A drone's battery is lowered into a bay and must connect itself. The dock holds the two fixed plugs and guides the pack onto them.

Datum: the bay's floor at the aircraft's centre; x sideways, y to the rear, z up from the dock's foot.

- Plugs: bodies 44 x 22 mm and 18 mm deep, at x = ±61, y = 160, their upper faces at z = 24.9. Contacts stand 9.5 mm higher, and float by 1 mm in the plugs.
- Leads go down through floor slots of 36 x 16 mm under the plugs; their edges must not chafe them.
- The floor is 2.8 mm thick. A 1 mm rubber gasket lies on it, squeezed to 0.8 mm under the dock's foot.
- The pack has a 13 mm guide hole at x = 0, y = 160. Its underside stops 0.5 mm above the plugs' faces.
- Floor screws: M4, at x = ±32, y = 149 and 171.
- Room: 176 mm wide, y = 127 to 186.
- A strap buckle goes on the rear, with M4 screws at x = ±15, z = 8; pull about 130 N.
- Near live 44 V contacts, so it must not feed a fire. Damp.
- 300 a year.

Wells, guide and screw seats at many depths in one insulating piece call for injection moulding, in flame-retardant PC-ABS V0. Every feature runs up or down, with 0.7° of draft, so a straight-pull tool without slides makes it. Only the buckle's two holes are drilled afterwards.

It is a hollow box, 174 x 54 mm, with 2.2 mm walls. The plugs are glued into 18 mm wells, so that they stay down when the pack is lifted off. Below each well a spigot goes 5 mm under the foot and lines the floor slot, so the leads touch plastic and no metal edge.

The guide is 12 mm thick and 16 mm high, and tapers over its upper half. It stands 6.5 mm above the contacts, so the pack is caught before they meet.

The floor screws stand in 8.8 mm wells on seats 2.8 mm thick. Their heads are sunk below the pack, and the clamping load goes straight down through the gasket to the floor. They are tightened only until the gasket is squeezed by 0.2 mm, and a locking patch on their threads keeps them from shaking loose.

CAD program (CadQuery, mm):

```python
"""Battery dock."""

import math
import cadquery as cq

ARM_Z = 345  # arm axis over the ground
DECK_GAP = 48  # between the centre plates
PLATE_T = 2
DECK_Z = ARM_Z + DECK_GAP / 2 + PLATE_T  # upper face of the top plate
CLEAR = {3: 3.4, 4: 4.5, 5: 5.5, 6: 6.6}
WINDOW_R = 22
DOCK_SCREWS = [(x, y) for x in (-32, 32) for y in (149, 171)]
TRAY_T = 0.8
TRAY_FLOOR = DECK_Z + TRAY_T
PACK_W = 174
MOULD_WALL = 2.2
DRAFT = 0.7
MOULD_PLAY = 0.4
CARRIER_Z = 398
PLUG_X = 61
PLUG_Y = 160
PLUG_L = 44
PLUG_W = 22
GUIDE_D = 12
GUIDE_H = 16
GUIDE_TIP = 5
GUIDE_TAPER = 8
DOCK_FRONT, DOCK_REAR, DOCK_TOP, DOCK_SEAT = 129, 183, CARRIER_Z - 0.5, 18
DOCK_GASKET_T = 1
DOCK_Z = TRAY_FLOOR + DOCK_GASKET_T - 0.2
DOCK_FOOT, DOCK_WELL_D = 2.8, 8.8
LEAD_SLOT, LINER_L = (36, 16), 5  # under each plug; a spigot of the dock lines it
BUCKLE_SCREWS = [(x, 8) for x in (-15, 15)]  # x, z on the dock's rear wall


def window_radius(width, length):
    return min(WINDOW_R, min(width, length) / 2 - 0.5)


def drafted_block(points, width, length, radius, start, end):
    """Blocks, or pins if all is radius, which narrow by the mould's draft from the height start to end."""
    if width == length == 2 * radius:
        foot = cq.Sketch().circle(radius)
    else:
        foot = cq.Sketch().rect(width, length).vertices().fillet(radius)
    blocks = cq.Workplane("XY")
    for x, y in points:
        plane = cq.Plane((x, y, start), (1, 0, 0), (0, 0, end - start))
        blocks = blocks.union(cq.Workplane(plane).placeSketch(foot).extrude(abs(end - start), taper=DRAFT))
    return blocks


def drafted_pin(points, d, start, end):
    return drafted_block(points, d, d, d / 2, start, end)


def taper(height):
    """What the draft takes off a size over a height."""
    return 2 * height * math.tan(math.radians(DRAFT))


def housing(front, rear, top, inset=0.0):
    """The outside of the dock's box as a solid, or with inset the room in it."""
    return (
        drafted_block([(0, (front + rear) / 2)], PACK_W - 2 * inset, rear - front - 2 * inset, 4 - inset, 0, top - inset)
        .faces(">Z")
        .edges()
        .fillet(3 - inset)
    )


PLUGS_AT = [(x, PLUG_Y) for x in (PLUG_X, -PLUG_X)]
DOCK_H = DOCK_TOP - DOCK_Z


def dock_form():
    return housing(DOCK_FRONT, DOCK_REAR, DOCK_H).union(guide(0))


def guide(inset):
    d = GUIDE_D - 2 * inset
    top = GUIDE_H - 2 * inset
    return (
        cq.Workplane("XZ")
        .polyline([
            (0, -inset),
            (d / 2, -inset),
            ((d - taper(GUIDE_H)) / 2, GUIDE_H - GUIDE_TAPER),
            ((GUIDE_TIP - inset / 2) / 2, top),
            (0, top),
        ])
        .close()
        .revolve(360, (0, 0), (0, 1))
        .translate((0, PLUG_Y, DOCK_H))
    )


def dock_wells(wall=0.0):
    """The wells for plugs, leads and screws; with wall, the cups round them."""
    seat, (slot_l, slot_w), top = DOCK_H - DOCK_SEAT, LEAD_SLOT, DOCK_H - wall / 2
    cup, liner = MOULD_PLAY + taper(DOCK_SEAT) + 2 * wall, 2 * (wall - MOULD_WALL) - MOULD_PLAY
    return (
        drafted_block(PLUGS_AT, PLUG_L + cup, PLUG_W + cup, 2 + wall, top, seat - wall)
        .union(drafted_block(PLUGS_AT, slot_l + liner, slot_w + liner, window_radius(*LEAD_SLOT) + liner / 2, seat, -LINER_L))
        .union(drafted_pin(DOCK_SCREWS, DOCK_WELL_D + 2 * wall, top, 0 if wall else DOCK_FOOT))
        .union(drafted_pin(DOCK_SCREWS, CLEAR[4] + 0.2, DOCK_FOOT, 0))
    )


def dock_moulding():
    return (
        dock_form()
        .cut(housing(DOCK_FRONT, DOCK_REAR, DOCK_H, MOULD_WALL))
        .cut(guide(MOULD_WALL))
        .union(dock_wells(MOULD_WALL))
        .cut(dock_wells())
    )


# square to the dock's drafted rear wall
buckle_holes = (
    cq.Workplane("XZ", origin=(0, 1, 0))
    .pushPoints(BUCKLE_SCREWS)
    .circle(CLEAR[4] / 2)
    .extrude(MOULD_WALL + 2)
    .rotate((0, 0, 0), (1, 0, 0), DRAFT)
    .translate((0, DOCK_REAR, 0))
)

result = dock_moulding().cut(buckle_holes)
```
